This upright panel closes the front of a show robot's bench and carries the power units on its inner face; 50 are needed a year. Heights are from the floor and widths from the bench's middle: the panel fits rebates 18 mm wide and 6 mm deep in two ends whose inner faces are 578 mm apart, and a like rebate in the top, whose underside is at 348 mm, while a 250 mm wide tongue of the floor plate passes out through it between 20 and 39 mm. Outside, a cover is held by 4.2 mm screws 110 mm to each side at 70 and 275 mm, and a shadow line 3.2 mm wide continues round the bench at 333 mm; inside hang 4 kg of units, each on four 2.9 mm screws that reach 14 mm in, and the bench stands on 3 mm strips. The supply's screws are 304 mm apart across and 100 mm in height, about a point 90 mm to the seated robot's right at 195 mm; the safety relay's 124 and 70 mm, about 170 mm to its left at 200 mm; the fuse block's 104 and 24 mm, about the middle at 305 mm.

The rebates settle the outline: 18 mm plywood, 590 mm wide and 351 mm high, glued into both ends and the top. Plywood takes glue and wood screws. Its lower edge stays 3 mm off the floor, level with the ends.

The floor plate's tongue goes through a notch that is open at the bottom. The notch leaves 4 mm at each side and 2.6 mm above the plate, and its corners have a 4.2 mm radius that an 8 mm cutter can follow.

Everything else is routed or drilled in the same sheet. The outer cover's screws pass through 4.5 mm holes from inside, so none shows. The power units get 2.2 mm pilot holes 15 mm deep, which take the 14 mm of screw and stop 3 mm short of the painted face. The shadow line is a groove 2 mm deep.

The model, in build123d:

```python
"""Bench front."""

from build123d import *

class Sizes:
    def __init__(self, **sizes):
        self.__dict__.update(sizes)


SEAT = 366
PITCH = {2: 0.4, 2.5: 0.45, 3: 0.5, 4: 0.7, 5: 0.8, 6: 1, 8: 1.25, 10: 1.5}
CLEAR = {2: 2.2, 2.5: 2.9, 3: 3.4, 4: 4.5, 5: 5.5, 6: 6.6, 8: 9, 10: 10.2}
BENCH_FRONT = 170
BENCH_W = 620
PLY = 18
REBATE = 6
BENCH_FOOT = 3
BENCH_FLOOR = 20
BASE = Sizes(thick=19.05, play=0.6, toe=242, width=250, foot=30, feet=((225, -100), (225, 100)))  # the steel floor, and its toe under the front housing
LID_SEAM = Sizes(z=SEAT - 33, width=3.175, depth=2)
NOSE = Sizes(depth=82, width=370, height=340, screws=[(y, z) for y in (-110, 110) for z in (70, 275)])
SUPPLY = Sizes(y=-90, z=195, size=(41, 290, 140), screws=(304, 100))
RELAY = Sizes(y=170, z=200, size=(90, 110, 100), screws=(124, 70))
FUSES = Sizes(y=0, z=305, size=(30, 90, 40), screws=(104, 24))
X = Vector(1, 0, 0)
CUT = Mode.SUBTRACT
STANDING = (Align.CENTER, Align.CENTER, Align.MIN)


def square(side, z=0, other=None):
    return [Vector(a * side / 2, b * (other or side) / 2, z) for a, b in ((1, 1), (-1, 1), (-1, -1), (1, -1))]


def rods(d, starts, way, length, mode=Mode.ADD):
    with Locations(*[Plane(Vector(p), z_dir=way) for p in starts]):
        Cylinder(d / 2, length, align=STANDING, mode=mode)


def block(xs, ys, zs, mode=Mode.ADD, on=Location()):
    with Locations(on * Pos(*(min(s) for s in (xs, ys, zs)))):
        Box(*(abs(b - a) for a, b in (xs, ys, zs)), align=Align.MIN, mode=mode)


def outline(points, plane=Plane.XY):
    """A polygon whose corners (u, v, radius) are rounded."""
    with BuildSketch() as sketch:
        Polygon(*[p[:2] for p in points], align=None)
        for u, v, r in (p for p in points if len(p) == 3):
            fillet(sketch.vertices().sort_by_distance((u, v, 0))[0], r)
    face = sketch.face()
    return plane * (face if face.normal_at().Z > 0 else -face)


def holes(d, places, way, depth, kind="drill"):
    """A hole pattern. kind: drill, flat (counterbore), point (blind), ream, ream blind, tap (blind), tap through or sink (ISO 10642)."""
    return Sizes(d=d, places=[Vector(p) for p in places], way=Vector(way).normalized(), depth=depth, kind=kind)


def drill(patterns):
    for h in patterns:
        rods(CLEAR[h.d] if h.kind == "sink" else h.d, h.places, h.way, h.depth, CUT)
        if h.kind == "tap":
            rods(round(h.d - PITCH[h.d], 2), h.places, h.way, h.depth + 3 * PITCH[h.d], CUT)
        if h.kind == "ream blind":
            rods(round(h.d - 0.2, 1), h.places, h.way, h.depth + 1, CUT)
        if h.kind == "point":
            with Locations(*[Plane(p + h.way * h.depth, z_dir=h.way) for p in h.places]):
                Cone(h.d / 2, 0, 0.3 * h.d, align=STANDING, mode=CUT)
        if h.kind == "sink":
            with Locations(*[Plane(p, z_dir=h.way) for p in h.places]):
                Cone(1.12 * h.d, 0, 1.12 * h.d, align=STANDING, mode=CUT)


INSET = 3
PILOT = 2.2
BOX_FRONT = BENCH_FRONT - INSET
BOX_Y = BENCH_W / 2 - INSET
UNDER_TOP, INSIDE_Y, FLOOR_GROOVE = SEAT - PLY, BOX_Y - PLY, BENCH_FLOOR + BASE.thick + BASE.play


def lid_seam(xs, ys):
    block(xs, ys, (LID_SEAM.z - LID_SEAM.width / 2, LID_SEAM.z + LID_SEAM.width / 2), CUT)


def bench_front_holes():
    pilots = [(BOX_FRONT - PLY, unit.y + p.X, unit.z + p.Y) for unit in (SUPPLY, RELAY, FUSES) for p in square(unit.screws[0], 0, unit.screws[1])]
    return [holes(4.5, [(BOX_FRONT - PLY, y, z) for y, z in NOSE.screws], X, PLY), holes(PILOT, pilots, X, 15)]


def toe_window():
    """In the front panel: y and z."""
    half = BASE.width / 2 + 4
    return [(-half, -10), (half, -10), (half, FLOOR_GROOVE + 2, 4.2), (-half, FLOOR_GROOVE + 2, 4.2)]


with BuildPart() as part:
    block((BOX_FRONT - PLY, BOX_FRONT), (-INSIDE_Y - REBATE, INSIDE_Y + REBATE), (BENCH_FOOT, UNDER_TOP + REBATE))
    extrude(outline(toe_window(), Plane.YZ.offset(BOX_FRONT - PLY)), amount=PLY, mode=CUT)
    lid_seam((BOX_FRONT - LID_SEAM.depth, BOX_FRONT), (-BOX_Y, BOX_Y))
    drill(bench_front_holes())

result = part.part
```
